Each arm of a six-arm drone is a 30 mm tube held between two hub plates, whose inner faces lie 20 mm above and below its axis. It is gripped at two stations 40 mm apart, by two identical pieces at each, one against either plate; design that piece. Two M3 bolts, 38 mm apart across the tube, pass through both plates and both pieces. A 3 mm dowel on the tube's centreline locates each piece in its plate, and some dowels run on into the tube to key it. At full lift the outer station takes 1,180 N at right angles to the tube. The hub is dry inside but shakes. The yearly need is 4,800.

The piece must fill the space from plate to tube and squeeze the tube when the bolts are tightened. Its profile is the same all along the tube, so it is cut by laser from 12 mm 6061 plate. The bolt and dowel holes are then drilled edgewise in a jig, and the dowel hole is reamed to 2.98 mm, since a drill alone cuts too wide for a press fit.

Each half stops 0.3 mm short of the tube's axis. The 0.6 mm gap in a pair leaves the bolts room to draw the halves tight on the tube.

It is 46 mm wide, which leaves 2.3 mm of metal on both sides of each 3.4 mm bolt hole. Above the tube 5 mm remains. The two bolts share the 1,180 N: 590 N on 5 mm² is about 118 MPa.

The dowel hole is 0.02 mm under size for a press fit, and runs through to the bore so that a longer dowel can reach the tube.

CAD program (CadQuery, mm):

```python
"""Arm clamp. The tube's axis is the z axis, and the piece meets its plate at y = 20."""

import cadquery as cq

M3_CLEAR = 3.4
CLAMP_SPLIT = 0.3
CLAMP_W, CLAMP_H, CLAMP_T, CLAMP_BOLT_Y = 46, 20, 12, 19
DOWEL_D = 3
ARM_D = 30
PIN_PRESS = 0.02

body = (
    cq.Workplane("XY", origin=(0, CLAMP_SPLIT, 0))
    .box(CLAMP_W, CLAMP_H - CLAMP_SPLIT, CLAMP_T, centered=(True, False, False))
    .edges("|Z")
    .fillet(1)
)
tube = cq.Workplane("XY").circle(ARM_D / 2).extrude(CLAMP_T)
bolts = (
    cq.Workplane("XZ")
    .pushPoints([(x, CLAMP_T / 2) for x in (CLAMP_BOLT_Y, -CLAMP_BOLT_Y)])
    .circle(M3_CLEAR / 2)
    .extrude(-CLAMP_H)
)
dowel = (
    cq.Workplane("XZ")
    .center(0, CLAMP_T / 2)
    .circle((DOWEL_D - PIN_PRESS) / 2)
    .extrude(-CLAMP_H)
)

result = body.cut(tube).cut(bolts).cut(dowel)
```
